In an underwater wrist drive, a gear wheel and two bearing inner rings are clamped on a hollow output shaft. This part does the clamping, and also marks the shaft's angle once a turn.
1. The shaft is 20 mm outside with an M20 x 1 thread, and ends flush with the wheel's rear face.
2. The part lies in a recess in that face, 29 mm across and 4.5 mm deep, and may not stand out of it.
3. Tightening is from the rear only.
4. A magnet, 2 mm across and 3 mm long, must pass a fixed sensor behind the wheel at a radius of 12 mm, its end flush with the rear face.
5. The tool can pull the shaft forward with 785 N.
6. Dry, greased surroundings; 60 a year.

No spanner can reach round a nut that is sunk in a recess. It is therefore a plain ring, 28 mm across and 4.5 mm thick, tightened by a pin spanner in four 2 mm holes on a 24 mm circle.

The magnet has to run on that same 12 mm radius, so its pocket sits midway between two pin holes. It is 2.1 mm across, for adhesive, and 3 mm deep from the rear, which brings the magnet flush and leaves 1.5 mm of metal under it.

Strength is not the limit: 785 N on half the thread's cylinder, π x 20 x 4.5 / 2 = 141 mm², is about 6 MPa. The nut must be tightened beyond that pull, or the wheel and the rings could part, but even a clamping force of 5000 N puts only 35 MPa on the thread. The pin holes are what need a hard material, since only 1 mm of metal stands on either side of them. I turn it from 42CrMo4, drill it and blacken it. At assembly both threads are degreased and get a medium-strength threadlocker, since the shaft turns both ways and nothing else keeps the nut from working loose.

The part in OpenSCAD (millimetres):

```openscad
/*
Shaft nut. Its front face, which presses on the wheel, lies at z = 0, and +z runs to the rear.

SHAFT_NUT_Z and SHAFT_END are places along the shaft, of the nut's front face and of the shaft's end; between them lies the nut's thickness.
*/

$fn = 96;
eps = 0.01;

MAIN_BEARING = [20, 37, 9];  // bore, outside, width; a matched pair, back to back
SHAFT_END = 60.5;
SHAFT_NUT_D = 28;
SHAFT_NUT_Z = 56;
SHAFT_NUT_PIN_R = 12;
SHAFT_NUT_PIN_D = 2;
MAGNET_D = 2;
MAGNET_L = 3;
MAGNET_ANGLE = 45;
GLUE_PLAY = 0.1;

SHAFT_D = MAIN_BEARING[0];
SHAFT_NUT_T = SHAFT_END - SHAFT_NUT_Z;

// A plain ring that stands on z = 0, with both ends and both mouths chamfered.
module sleeve(bore, d, length, edge = 0.3) {
    mouth = min(edge, 0.2);
    rotate_extrude()
        polygon([
            [d / 2 - edge, 0],
            [d / 2, edge],
            [d / 2, length - edge],
            [d / 2 - edge, length],
            [bore / 2 + mouth, length],
            [bore / 2, length - mouth],
            [bore / 2, mouth],
            [bore / 2 + mouth, 0]
        ]);
}

difference() {
    sleeve(SHAFT_D, SHAFT_NUT_D, SHAFT_NUT_T, 0.5);

    for (angle = [0 : 90 : 270])
        rotate(angle)
            translate([SHAFT_NUT_PIN_R, 0, -eps])
                cylinder(d = SHAFT_NUT_PIN_D, h = SHAFT_NUT_T + 2 * eps);

    rotate(MAGNET_ANGLE)
        translate([SHAFT_NUT_PIN_R, 0, SHAFT_NUT_T - MAGNET_L])
            cylinder(d = MAGNET_D + GLUE_PLAY, h = MAGNET_L + eps);
}
```
